- Propeller for a small underwater vehicle's thruster, right-handed, run both ways but mostly ahead.
- Datum: the hub's rear face, on the axis, plus towards the shaft's tip.
- Drive: a metal collar 9 mm across bears on that face, with two teeth 2.5 mm wide and 1.5 mm high standing up from it on one diameter.
- Shaft: 3.98 mm, with an M4 thread from +13 to +23. A lock nut, 6.3 mm high with a 10 mm flange, clamps the hub with 375 N.
- Motor: 0.45 N m at most, and about 160 W at the shaft.
- Wanted: about 30 N from 0.31 N m, within a 75 mm circle. Peak thrust is 45 N.
- Salt water with grit. 2,000 a year; there is money for one simple dedicated tool.

Torque and power between them choose the diameter. At 66 mm I estimate 30 N from 0.31 N m at 2,850 rpm; 0.45 N m then means 3,400 rpm and 160 W. Going to 60 mm would need about 200 W, and a larger one gives less thrust for the same torque.

PA6-GF30 doesn't corrode and moulds in one shot. Seen along the shaft, the four blades don't overlap, so they suit a two-plate mould that opens straight, parted along each blade's mean surface. The hub is straight, because the parting line crosses it from about +3 to +13: a draft of 1° each way that turned at mid-length would leave undercuts of up to about 0.09 mm beside the blade roots, and one that turned at the parting line would leave a step of up to 0.17 mm in the narrow gap between blades. Without draft, neither half slides along the hub for more than 13 mm, and at 0.3% shrinkage the 3.5 mm wall draws about 0.01 mm off the steel. The cavity is polished lengthways there; light drag marks on the hub do no harm. The melt enters over the bore and fills the blades alike.

Blades thin from 2.9 mm near the hub to 1 mm at the tip. At peak thrust each carries about 11 N; I estimate 25 MPa at 10 mm radius. Edges keep a radius of at least 0.45 mm, the least that fills, and a 0.8 mm fillet eases the root. The fillet's foot sinks 0.05 to 0.17 mm into the straight hub, 11.1 mm across, and so meets it at about 20 to 40°: a shallow corner, where the blade is thickest.

The hub is 15 mm long, so the thread starts inside it. Its slot, 2.8 × 1.8 mm, lies midway between blades, and the bore is reamed to 4.03 mm.

CAD program (CadQuery, mm):

```python
"""Propeller. z = 0 lies on the dog; a blade points along +x."""

import math
import cadquery as cq

LEAD_IN = 0.3
DOG_TOOTH_W = 2.5
DOG_TOOTH_H = 1.5
DOG_ANGLE = -45  # from a blade
BLADES = 4
HUB_D = 11.1  # straight: the parting line climbs along it, and a taper that turned at mid-length would catch
CORE_D = 11  # two cones inside the hub, only to build the root fillets on: they fail on one cylinder
CORE_DRAFT = 1  # each way from the middle
HUB_L = 15
HUB_BORE = 4.03  # reamed after moulding
HUB_SLOT_W = DOG_TOOTH_W + 0.3
HUB_SLOT_H = DOG_TOOTH_H + 0.3
BLADE_ROOT_R = 0.8
BLADE_EDGE_R = 0.45  # the least that the melt fills
BLADE_ROWS = (  # along the blade; middle of the leading edge y, z; of the trailing edge y, z; camber; thickness
    (3.5, -2.4, 3.2, 2.5, 13.2, 0.2, 4.0),
    (5.5, -3.9, 2.9, 2.7, 12.9, 0.5, 2.9),
    (7.5, -5.2, 2.7, 3.1, 12.7, 0.8, 2.3),
    (10, -6.8, 2.7, 3.6, 12.6, 1.1, 2.1),
    (14, -8.8, 3.0, 4.8, 12.7, 1.5, 1.9),
    (18, -10.0, 3.5, 6.5, 13.1, 1.8, 1.7),
    (22, -10.4, 4.1, 8.4, 13.8, 1.9, 1.6),
    (25, -9.9, 4.6, 9.7, 14.3, 1.8, 1.5),
    (28, -8.2, 5.4, 10.4, 14.6, 1.4, 1.4),
    (30, -6.0, 6.2, 9.8, 14.2, 1.0, 1.3),
    (31.5, -3.0, 7.3, 8.4, 13.3, 0.5, 1.2),
    (32.4, -0.2, 8.6, 6.4, 12.2, 0.2, 1.1),
    (32.8, 2.1, 9.7, 4.5, 11.0, 0.0, 1.0),
)


def edge_radius(row):
    return max(BLADE_EDGE_R, row[-1] / 4)


def blade_curve(row, side):
    """Control points of a section's parabola: side 1 is the pressure face, -1 the back, 0 the mean line."""
    _, y0, z0, y1, z1, camber, thickness = row
    lead, trail = cq.Vector(y0, z0), cq.Vector(y1, z1)
    square = lambda way: cq.Vector(-way.y, way.x).normalized()
    middle = (lead + trail) * 0.5 - square(trail - lead) * (2 * camber)
    edge = edge_radius(row)
    return [
        lead + square(middle - lead) * (side * edge),
        middle + square(trail - lead) * (side * (thickness - edge)),
        trail + square(trail - middle) * (side * edge),
    ]


def blade_section(row):
    """The closed outline of the blade at one row."""
    back, mean, face = (blade_curve(row, side) for side in (-1, 0, 1))
    lead_tip, trail_tip = (mean[end] + (mean[end] - mean[1]).normalized() * edge_radius(row) for end in (0, -1))
    return (
        cq.Workplane("YZ")
        .workplane(offset=row[0])
        .bezier(back)
        .threePointArc(trail_tip, face[-1])
        .bezier(face[::-1])
        .threePointArc(lead_tip, back[0])
        .close()
        .val()
    )


blade = cq.Workplane(obj=cq.Solid.makeLoft([blade_section(row) for row in BLADE_ROWS]))

end_r = CORE_D / 2 - HUB_L / 2 * math.tan(math.radians(CORE_DRAFT))
propeller = (
    cq.Workplane("XZ")
    .polyline([(0, 0), (end_r, 0), (CORE_D / 2, HUB_L / 2), (end_r, HUB_L), (0, HUB_L)])
    .close()
    .revolve(360, (0, 0), (0, 1))
    .rotate((0, 0, 0), (0, 0, 1), DOG_ANGLE)
)
for i in range(BLADES):
    propeller = propeller.union(blade.rotate((0, 0, 0), (0, 0, 1), i * 360 / BLADES))
propeller = propeller.faces("%CONE").edges("%BSPLINE").fillet(BLADE_ROOT_R)

propeller = propeller.union(cq.Workplane("XY").circle(HUB_D / 2).extrude(HUB_L))
propeller = propeller.edges(cq.selectors.NearestToPointSelector((0, 0, HUB_L))).fillet(LEAD_IN)
propeller = propeller.cut(cq.Workplane("XY").circle(HUB_BORE / 2).extrude(HUB_L))
propeller = propeller.faces("<Z").edges(cq.selectors.RadiusNthSelector(0)).chamfer(LEAD_IN)

slot = (
    cq.Workplane("XY")
    .box(2 * HUB_D, HUB_SLOT_W, HUB_SLOT_H, centered=(True, True, False))
    .rotate((0, 0, 0), (0, 0, 1), DOG_ANGLE)
)
result = propeller.cut(slot)
```
